- Keeps a toy robot's chest plate on its trunk, and gives the slide its drag: about 0.5 N, so that the plate (under 10 g) stays where a child leaves it.
- Datum: centre of the slider's upper face; X across, Y along the slide, Z up toward the chest.
- Chest: two feet, 4.2 x 7, rest on Z 0 at X ±5.5, each with a pilot for a 2 mm tapping screw driven from below.
- Trunk: an ABS roof lies over the slider with its underside at Z 0.2. The feet pass through slots in it and travel 9 mm.
- Room: X ±11.5, Y -6.5 to 5, and 5 mm below the upper face. At the -Y end of the travel the trunk's two hip sockets, round and 8.6 across, stand in its corners, at X ±11, Y -8.
- Dry indoor use; thousands of strokes.

The drag has to come from a spring, since a bare 0.2 mm gap gives none. Making the spring part of the slider saves a piece. Acetal suits it: it slides well on ABS and springs back.

The plate is 18.8 x 8 x 1.5 mm, with 2.2 mm holes at X ±5.5. Its rounded corners clear the hip sockets by 0.3 mm. A leaf 3.2 mm wide and 0.9 mm thick is cut free in its middle. A nub near the tip stands 0.55 mm high, so the roof presses it down 0.35 mm.

With 7.5 mm from root to nub, the force is 3 x 2700 x 0.194 x 0.35 / 7.5³ = 1.3 N. It rubs at the nub and again where the chest is drawn onto the roof, which gives roughly 0.5 N of drag. The strain, 1.5 x 0.9 x 0.35 / 7.5² = 0.8 %, won't break acetal. But the leaf is always bent, and over months creep takes about half its force. The drag then sinks to about 0.25 N: short of the 0.5 N, yet 2.5 times the weight of a 10 g plate (0.1 N), so the plate still stays where it is left. To keep 0.5 N after creep, the leaf must be 1.15 mm thick instead of 0.9: 3 x 2700 x 0.406 x 0.35 / 7.5³ = 2.7 N, which gives roughly 1 N of drag when new, still light for a child's hand, and 0.5 N months later. The strain rises to 1.1 %.

CAD program (build123d, mm):

```python
"""Chest slider. Lies under the trunk's roof."""

import math
from build123d import *

DRAFT = 1
CLEAR_D = 2.2
PLAY = 0.2
RUNNER_AT = (5.5, 125)
SLIDER_THICK = 1.5
LEAF, LEAF_THICK, LEAF_PRELOAD = (-1.6, 1.6, -6, 2.5), 0.9, 0.35  # the slider's spring
CUT = Mode.SUBTRACT
PLAN = Plane.XY


def inset(points, by):
    """The outline moved inward; round corners keep their centres."""
    spots = [Vector(*p[:2]) for p in points]
    hand = math.copysign(1, sum(a.cross(b).Z for a, b in zip(spots, spots[1:] + spots[:1])))
    moved = []
    for k, point in enumerate(points):
        come, go = (spots[k] - spots[k - 1]).normalized(), (spots[(k + 1) % len(spots)] - spots[k]).normalized()
        spot = spots[k] + Vector(0, 0, hand).cross(come + go) * (by / (1 + come.dot(go)))
        bulge = math.copysign(1, hand * come.cross(go).Z)
        moved.append((spot.X, spot.Y, *[max(r - by * bulge, 0.3) for r in point[2:]]))
    return moved


def outline(points, plane=PLAN, level=0):
    """The closed wire through the corners."""
    spots = [plane.from_local_coords((*p[:2], level)) for p in points]
    corners = []
    for k, point in enumerate(points):
        here = spots[k]
        if len(point) == 2:
            corners.append((here, None, here))
            continue
        back, on = spots[k - 1] - here, spots[(k + 1) % len(spots)] - here
        half = math.radians(back.get_angle(on)) / 2
        reach = min(point[2] / math.tan(half), 0.49 * back.length, 0.49 * on.length)
        middle = here + (back.normalized() + on.normalized()).normalized() * (reach * (1 - math.sin(half)) / math.cos(half))
        corners.append((here + back.normalized() * reach, middle, here + on.normalized() * reach))
    edges = []
    for (start, middle, end), following in zip(corners, corners[1:] + corners[:1]):
        if middle is not None:
            edges.append(Edge.make_three_point_arc(start, middle, end))
        edges.append(Edge.make_line(end, following[0]))
    return Wire(edges)


def block(points, start, end, wall=0, draft=DRAFT, plane=PLAN):
    """An extrusion that has the outline, less wall, at start and narrows toward end by the draft."""
    first = outline(inset(points, wall), plane, start)
    if not draft:
        return Solid.extrude(Face(first), plane.z_dir * (end - start))
    return Solid.make_loft([first, outline(inset(points, wall + abs(end - start) * math.tan(math.radians(draft))), plane, end)], ruled=True)


def upright(points, start=-10, end=70, wall=0):
    """A plan extruded along Z without draft."""
    return block(points, start, end, wall, 0)


def rect(u0, u1, v0, v1, *radius):
    return [(u0, v0, *radius), (u1, v0, *radius), (u1, v1, *radius), (u0, v1, *radius)]


def about(at, width, length, *radius):
    return rect(at[0] - width / 2, at[0] + width / 2, at[1] - length / 2, at[1] + length / 2, *radius)


def box(x0, x1, y0, y1, z0, z1):
    return upright(rect(x0, x1, y0, y1), z0, z1)


def post(at, d, start, end, draft=0, plane=PLAN):
    """A round post or hole, d across at start."""
    base = Plane(plane.from_local_coords((*at, start)), plane.x_dir, plane.z_dir * math.copysign(1, end - start))
    length = abs(end - start)
    if not draft:
        return Solid.make_cylinder(d / 2, length, base)
    return Solid.make_cone(d / 2, d / 2 - length * math.tan(math.radians(draft)), length, base)


left, right, tip, root = LEAF
with BuildPart() as part:
    add(block(about((0, 0), 18.8, 8, 1), 0, -SLIDER_THICK))
    add(upright(rect(left - 0.7, right + 0.7, tip, root), -3, 1), mode=CUT)
    add([box(left, right, tip, root + 0.5, -LEAF_THICK, 0), post((0, tip + 1), 1.9, 0, PLAY + LEAF_PRELOAD, 40)])
    with Locations((RUNNER_AT[0], 0), (-RUNNER_AT[0], 0)):
        Hole(CLEAR_D / 2)

result = part.part
```
